A stop screw in an air slide needs a head wider than the hole it passes through, so the head is a separate part, fitted from the front. Datum: the end face of the screw's shank, z forwards.
- Shank: 7 mm across, with an M5 thread 8.5 mm deep on its axis.
- Body: 7.3 mm hole whose mouth is the floor of a 16.5 mm recess, also at z0 when the screw is fully back.
- Pad: urethane ring 13 mm across and 4.5 mm thick, its back at z2. Its hole is 5.1 mm through a 1 mm lip, then 6 mm. It snaps on and can be replaced.
- Blows of 620 N come through the pad.
- Wound back hard, with 5 N m on the screw's M10x1 thread, the head is pulled against the recess floor with about 2,500 N.
- 1,200 a year.

The worst load is the pull, not the blow. 2,500 N goes through the spigot's neck, so I make the neck as thick as an M5 thread allows, 3.9 mm. That is 210 MPa, about half the yield of drawn 11SMnPb30 bar, with the rest left for twist. Winding back that hard also tends to unscrew the head, so the thread gets locker.

The disc is 13 mm across and 2 mm thick. It backs the whole pad and cannot enter the 7.3 mm hole. The spigot is 7 mm long, of which the first 1.5 mm is the neck, so the disc seats flat on the shank. The blow then passes on about 11 mm², or 55 MPa.

In front, a 5 mm neck with a 5.8 mm collar holds the pad's lip. The stud is 1.9 mm high and carries a 2.5 mm hexagon socket for fitting. The part is turned, broached and blackened.

The part in FreeCAD (millimetres):

```python
"""Retract head. It backs a pad that is wider than the retract screw's hole; its origin is its back."""

import math
import FreeCAD as App
import Part
from FreeCAD import Vector

M5_D = 5
DRILL_POINT = 118
EDGE = 0.2  # broken edges
RETRACT_STUD_D = 5
HEAD_D, HEAD_T, HEAD_SPIGOT = 13, 2, 7  # screwed into the shank from the front
HEAD_RELIEF_D = 3.9
HEAD_RELIEF_W = 1.5
HEAD_KEY, HEAD_SOCKET, HEAD_PILOT, HEAD_MOUTH = 2.5, 2.2, 2.8, 0.2
STUD_H, STUD_NECK_L, STUD_BARB = 1.9, 1.1, 0.4
SOCKET_OVER = 0.1
SPIGOT_LEAD = 0.5


def point_length(d):
    return d / 2 / math.tan(math.radians(DRILL_POINT / 2))


def pocket(d, depth, mouth=0.0):
    """A flat-bottomed hole down from z = 0, with a countersunk mouth."""
    hole = Part.makeCylinder(d / 2, depth, Vector(0, 0, -depth))
    if mouth:
        hole = hole.fuse(Part.makeCone(d / 2, d / 2 + mouth, mouth, Vector(0, 0, -mouth)))
    return hole


def drilled(d, depth, mouth=0.0):
    """A hole that ends in the drill's point; depth is that of its full diameter."""
    length = point_length(d)
    point = Part.makeCone(0, d / 2, length, Vector(0, 0, -depth - length))
    return pocket(d, depth, mouth).fuse(point).removeSplitter()


def hexagon(key):
    r = key / 2 / math.cos(math.radians(30))
    corners = [Vector(r * math.cos(math.radians(60 * i)), r * math.sin(math.radians(60 * i)), 0) for i in range(6)]
    return Part.Face(Part.makePolygon(corners + corners[:1]))


def rim(piece, z, d):
    """The circular edge of that diameter at that height."""
    return [
        e for e in piece.Edges
        if isinstance(e.Curve, Part.Circle) and abs(e.Curve.Center.z - z) < 1e-4 and abs(2 * e.Curve.Radius - d) < 1e-4
    ]


def stud(neck_d):
    """What a pad snaps over: a neck, and a collar with a lead-in; it stands on z = 0."""
    collar_d = neck_d + 2 * STUD_BARB
    neck = Part.makeCylinder(neck_d / 2, STUD_NECK_L)
    collar = Part.makeCylinder(collar_d / 2, STUD_H - STUD_NECK_L, Vector(0, 0, STUD_NECK_L))
    collar = collar.makeChamfer(STUD_BARB, rim(collar, STUD_H, collar_d))
    return neck.fuse(collar)


top = HEAD_T + STUD_H
head = Part.makeCylinder(HEAD_D / 2, HEAD_T)
head = head.makeChamfer(EDGE, rim(head, 0, HEAD_D) + rim(head, HEAD_T, HEAD_D))
relief = Part.makeCylinder(HEAD_RELIEF_D / 2, HEAD_RELIEF_W, Vector(0, 0, -HEAD_RELIEF_W))
spigot = Part.makeCylinder(M5_D / 2, HEAD_SPIGOT - HEAD_RELIEF_W, Vector(0, 0, -HEAD_SPIGOT))
spigot = spigot.makeChamfer(SPIGOT_LEAD, rim(spigot, -HEAD_SPIGOT, M5_D))
head = head.multiFuse([relief, spigot, stud(RETRACT_STUD_D).translated(Vector(0, 0, HEAD_T))]).removeSplitter()
head = head.cut(drilled(HEAD_KEY + SOCKET_OVER, HEAD_PILOT, HEAD_MOUTH).translated(Vector(0, 0, top)))
head = head.cut(hexagon(HEAD_KEY).translated(Vector(0, 0, top)).extrude(Vector(0, 0, -HEAD_SOCKET)))

result = head.removeSplitter()
Part.show(result)
```
